Where the cord leaves a hand-held mains plug, this part spreads its bending, for sheaths of 5.5 to 8 mm. It is fitted from outside, by hand, into a round 10.4 mm hole through a rear wall 3.3 mm thick, and must stay there when pushed or pulled; half of the wall's outer layer belongs to a removable cover, whose opening is 11.2 mm. Inside, a cord clamp begins 5.8 mm from the wall's outer face, and outside the part may project 35 mm. The plug is used indoors, and 500,000 are made a year.

Bending with the cord and squeezing through a hole both call for an elastomer, so this is a TPE moulding of about 70 Shore A. The mould is split along the axis, and a tapered core pin forms the bore.

The bore is 8.2 mm at the tip, to pass the thickest sheath, and widens inward at 0.5° a side so that the pin draws out. The guard projects 24.5 mm, and its sleeve tapers from 10.4 to 9.7 mm toward the tip, so it gives more there.

It locks like a grommet. A groove 3.4 mm long takes the 3.3 mm wall. The inner flange, 12.4 mm across, overlaps the hole by 1 mm all round, and its tapered front leads it in; it ends 5.4 mm inside, 0.4 short of the clamp. The 13 mm collar is wider than the cover's opening too, so it stops the guard from being pushed in.

The model, in CadQuery:

```python
"""Cord guard. Along x, with the shoulder of its collar at x = 0; its tapered flange is pushed through the body's eye like a grommet."""

from math import radians, tan
import cadquery as cq

RIB_DRAFT = 0.5
PLAY = 0.1
REAR_X = -59
EYE_X = -55.7
GUARD_L, GUARD_TIP_D, GUARD_ROOT_D, COLLAR_D, COLLAR_L, CONE_L = 24.5, 9.7, 10.4, 13, 2.1, 2.6
GUARD_EDGE_R, GUARD_BLEND_R = 0.3, 2
GUARD_BORE, FLANGE_D, FLANGE_L, FLANGE_LAND = 8.2, 12.4, 2, 0.8
RIB_LEAN = tan(radians(RIB_DRAFT))


def rounded(corners):
    """A flat face through corners (x, y, radius)."""
    points = [c[:2] for c in corners]
    shape = cq.Sketch().polygon(points + points[:1])
    for x, y, radius in corners:
        if radius:
            shape = shape.reset().vertices(cq.selectors.NearestToPointSelector((x, y, 0))).fillet(radius)
    return shape.reset()


groove = EYE_X - REAR_X + PLAY
end = groove + FLANGE_L
profile = rounded([(-GUARD_L, GUARD_BORE / 2, 0), (-GUARD_L, GUARD_TIP_D / 2, GUARD_EDGE_R),
                   (-COLLAR_L - CONE_L, GUARD_ROOT_D / 2, GUARD_BLEND_R), (-COLLAR_L, COLLAR_D / 2, GUARD_BLEND_R),
                   (0, COLLAR_D / 2, GUARD_EDGE_R), (0, GUARD_ROOT_D / 2, 0), (groove, GUARD_ROOT_D / 2, 0),
                   (groove, FLANGE_D / 2, GUARD_EDGE_R), (groove + FLANGE_LAND, FLANGE_D / 2, GUARD_EDGE_R), (end, GUARD_ROOT_D / 2, GUARD_EDGE_R),
                   (end, GUARD_BORE / 2 + (GUARD_L + end) * RIB_LEAN, 0)])
guard = cq.Workplane("XY").placeSketch(profile).revolve(360, (0, 0, 0), (1, 0, 0))

result = guard
```
